- Carries a drone's battery on top and its camera underneath.
- Datum: middle of the part; x across, y along the aircraft.
- Four hangers stand on it at (±77.5, ±122). Each foot is 33 x 8, long side across, with M3 threads 8.5 either side of its middle.
- The camera's gimbal bolts underneath with four M3 screws at (±77.5, ±111).
- Battery stops stand on pairs of M2.5 posts, 52 apart. The largest pack needs pairs at y = -126 and y = 100, and at x = ±66; smaller packs need the stops moved inward.
- The landing legs pass 155 either side of the middle.
- Loads: battery 2.5 kg, camera 4 kg, at up to 3 g on landing.
- Live battery plugs lie on it.
- Outdoors; 1,000 a year.

A flat plate with holes is all this needs, and it must not conduct beside live plugs. Glass-epoxy laminate, 2 mm thick, drilled and routed to outline, needs no tool of its own.

The plate is 152 mm wide along the battery. Only at the hangers does it widen to ears 200 mm across, so that each foot stands fully on laminate. Corners are rounded to 4 mm.

The camera's holes lie 14 mm from the hangers' screws, so its weight goes almost directly into them. The battery does bend the plate: 74 N at 3 g, spread over a span of 244 mm, gives about 24 MPa at the row of six holes near the middle.

Holes of 2.9 mm take the posts, with further rows for smaller packs: side stops at 66, 53 or 40 mm, end stops at several distances. Hanger and camera screws have 3.4 mm holes. There are three larger holes besides, of 9 and 6 mm. Eight more of 2.9 mm, at x = ±40 and ±53 on y = ±130, form no pair 52 mm apart and so take no stop.

The largest pack's end stops stand at y = -118 and y = 108. Between stops at y = -126 and y = 100 it does not go in. The side stops, with bars 6 mm wide, leave it 126 mm, but the hangers' feet stand only 122 mm apart, and the pack reaches y = -123 where the feet begin at y = -118: it strikes two of them by 2 mm each. With both end stops 8 mm further along, the pack keeps its length of 220 mm and clears the feet by 3 mm. The pairs at y = -126 and y = 100 are drilled too, as the brief asks, but the one at y = -126 serves only packs narrow enough to pass between the feet.

The model, in CadQuery:

```python
"""Battery tray."""

import cadquery as cq
from math import cos, radians, sin

SHEET = 2  # thickness of the plate
CLEAR = {2: 2.4, 2.5: 2.9, 3: 3.4}
CORNER_R = 2
RAIL_X = 77.5
HANGER_SCREW_X = 8.5
LOWER_HANGER_Y = 122
GIMBAL_HOLES = [(s * RAIL_X, e * 111) for s in (1, -1) for e in (1, -1)]  # the payload is screwed under the tray, next to its hangers
TRAY_QUARTER = [(76, 92), (100, 114), (100, 130), (92, 148), (76, 148), (68, 140)]
POST_PITCH = 52
STOPS = [(0, -118, 0), (0, 108, 0), (-66, 0, 90), (66, 0, 90)]  # middle and heading of each battery stop; the largest pack clears the hangers' feet
TRAY_HOLES = [(s * POST_PITCH / 2, y) for s in (1, -1) for y in (-126, -100, -74, 74, 100, 126)]  # other places for the stops
TRAY_HOLES += [(s * x, e * y) for y in (POST_PITCH / 2, 130) for x in (40, 53) for s in (1, -1) for e in (1, -1)]  # those at y = 130 and -130 fit no stop
TRAY_BIG_HOLES = [(0, -36, 9), (-POST_PITCH / 2, 87, 6), (POST_PITCH / 2, 87, 6)]


def turned(point, angle):
    """A point of the plane, turned about the origin."""
    x, y = point
    return x * cos(radians(angle)) - y * sin(radians(angle)), x * sin(radians(angle)) + y * cos(radians(angle))


def about_y(half):
    return [*half, *[(-x, y) for x, y in reversed(half)]]


LOWER_HANGERS = [(s * RAIL_X, e * LOWER_HANGER_Y) for s in (1, -1) for e in (1, -1)]
LOWER_HANGER_SCREWS = [(x + s * HANGER_SCREW_X, y) for x, y in LOWER_HANGERS for s in (1, -1)]
POSTS = [(x + dx, y + dy) for x, y, a in STOPS for s in (1, -1) for dx, dy in [turned((s * POST_PITCH / 2, 0), a)]]
TRAY_DRILLED = {CLEAR[2.5]: POSTS + TRAY_HOLES, CLEAR[3]: LOWER_HANGER_SCREWS + GIMBAL_HOLES}

half = [(x, -y) for x, y in reversed(TRAY_QUARTER)] + TRAY_QUARTER
tray = (
    cq.Workplane("XY")
    .polyline(about_y(half))
    .close()
    .extrude(SHEET)
    .edges("|Z")
    .fillet(2 * CORNER_R)
)
for x, y, d in TRAY_BIG_HOLES:
    tray = tray.faces(">Z").workplane(origin=(0, 0, 0)).pushPoints([(x, y)]).hole(d)
for d, places in TRAY_DRILLED.items():
    tray = tray.faces(">Z").workplane(origin=(0, 0, 0)).pushPoints(places).hole(d)

result = tray
```
